Behind a desktop arm's turret, a tray with the controller rests on two brackets, each fixed to an upright plate; this is the far one. Take x to the rear and height from the midpoint between two M4 screws, 9 mm apart one above the other, in the plate. Two 4 mm dowels stand 4 mm out of the plate's inner face at x -7, height ±7.5. The tray's underside lies at height 1.9, from x 9 to 90. Its M3 screws come down at x 13.5 and 85.5, 8.3 mm in from the plate's face, and a controller screw at x 73.6, 7.4 mm in. Cables are tied at x 96.5. A hand may lean there with 50 N. Needed: 100 a year, for indoor use.

The leaning hand settles the root: 50 N x 103.5 mm = 5.2 N m at the dowels, or about 345 N on each across 15 mm. The screws have clearance and only hold the rail against the plate.

I print it solid in PLA, outer face on the bed, so the layers lie in the plane of bending. The rail is 4 mm thick and tapers from a 14 mm radius at the root to 5.4 mm at the tip, following the moment. The weakest section runs through the dowel holes: 24.2 mm deep, about 238 mm³ of section modulus, so 22 MPa. Solid PLA takes about 50.

The dowel holes are reamed to 4.05 mm so that the rail slides on. A ledge 9.6 mm wide and 3.8 mm thick carries the tray, with three M3 clearance holes. It sits at mid-height of the rail. A 4.3 mm hole at the tip takes the cable tie.

The part in build123d (millimetres):

```python
"""Far tail rail. The origin is the midpoint between the two M4 screws, on the plate's inner face; x runs to the rear, y is height, and z runs inward from the plate."""

from math import acos, cos, degrees, radians, sin
from build123d import *

T = 4.4  # a flat link of the arm; links and gaps add up to PLATE_IN, from the arm's middle plane to the plate's inner face
FLANGE_T, END_PLAY = 0.6, 0.1  # together the gap between two layers
GAP = FLANGE_T + END_PLAY
FORE_IN = 6
FORE_OUT = FORE_IN + T
UPPER_IN = FORE_OUT + GAP
UPPER_OUT = UPPER_IN + T
FRONT_ROD_IN = UPPER_OUT + GAP
TRIANGLE_IN = FRONT_ROD_IN + T + GAP
TRIANGLE_OUT = TRIANGLE_IN + T
REAR_ROD_IN = TRIANGLE_OUT + GAP
PLATE_IN = REAR_ROD_IN + T + GAP
M3_HOLE, M4_HOLE, LEAD_IN = 3.4, 4.3, 0.4
TAIL_X, TAIL_Z, TAIL_PITCH, TAIL_L = 34, 60.5, 9, 96.5
RAIL_T, RAIL_ROOT_R, RAIL_TIP_R = 4, 14, 5.4
DOWEL_D = 4
DOWEL_SLIP_D = DOWEL_D + 0.05
ROOT_DOWELS = [(-7, v * 7.5) for v in (1, -1)]  # two dowels take the tail's moment from each rail into its side plate
TRAY_X0 = 43
TRAY_X1 = 124
TRAY_Z = 62.4
LEDGE_W = 9.6
LEDGE_T = 3.8
TRAY_SCREWS = [(x, v * 23.2) for v in (1, -1) for x in (TRAY_X0 + 4.5, TRAY_X1 - 4.5)]
UNO_W = 53.34
UNO_X = 121.6
UNO_SCREWS, UNO_PEGS = [(13.97, 2.54), (66.04, 35.56)], [(15.24, 50.8), (66.04, 7.62)]


def along(origin, angle, u, v=0):
    """The point u along and v to the left of a line from origin."""
    a = radians(angle)
    return (origin[0] + u * cos(a) - v * sin(a), origin[1] + u * sin(a) + v * cos(a))


O = (0, 0)
UNO_POSTS = [(UNO_X - x, UNO_W / 2 - y) for x, y in UNO_SCREWS + UNO_PEGS]


def socket(d, depth):
    """A flat-ended hole from z = 0 upward, with a lead-in at that mouth only."""
    r = d / 2
    with BuildPart() as hole:
        with BuildSketch(Plane.XZ):
            Polygon((0, 0), (r + LEAD_IN, 0), (r, LEAD_IN), (r, depth), (0, depth), align=None)
        revolve(axis=Axis.Z)
    return hole.part


def tapered(length, r0, r1):
    """Two circles on the x axis and their tangents."""
    a = degrees(acos((r0 - r1) / length))
    with BuildSketch() as outline:
        with BuildLine():
            root = ThreePointArc(along(O, a, r0), (-r0, 0), along(O, -a, r0))
            tip = ThreePointArc(along((length, 0), -a, r1), (length + r1, 0), along((length, 0), a, r1))
            Line(root @ 1, tip @ 0)
            Line(tip @ 1, root @ 0)
        make_face()
    return outline.sketch


screws = [*TRAY_SCREWS[:2], UNO_POSTS[0]]

ledge_top = TRAY_Z - TAIL_Z
with BuildPart() as rail:
    extrude(tapered(TAIL_L, RAIL_ROOT_R, RAIL_TIP_R), RAIL_T)
    with Locations((TRAY_X0 - TAIL_X, ledge_top, RAIL_T)):
        Box(TRAY_X1 - TRAY_X0, LEDGE_T, LEDGE_W, align=(Align.MIN, Align.MAX, Align.MIN))
    with Locations((0, TAIL_PITCH / 2), (0, -TAIL_PITCH / 2), (TAIL_L, 0)):
        Hole(M4_HOLE / 2)
    with Locations(*ROOT_DOWELS):
        add(socket(DOWEL_SLIP_D, RAIL_T), mode=Mode.SUBTRACT)
    with BuildSketch(Plane.XZ.offset(-ledge_top)):
        with Locations(*[(x - TAIL_X, PLATE_IN - abs(y)) for x, y in screws]):
            Circle(M3_HOLE / 2)
    extrude(amount=LEDGE_T, mode=Mode.SUBTRACT)

result = rail.part
```
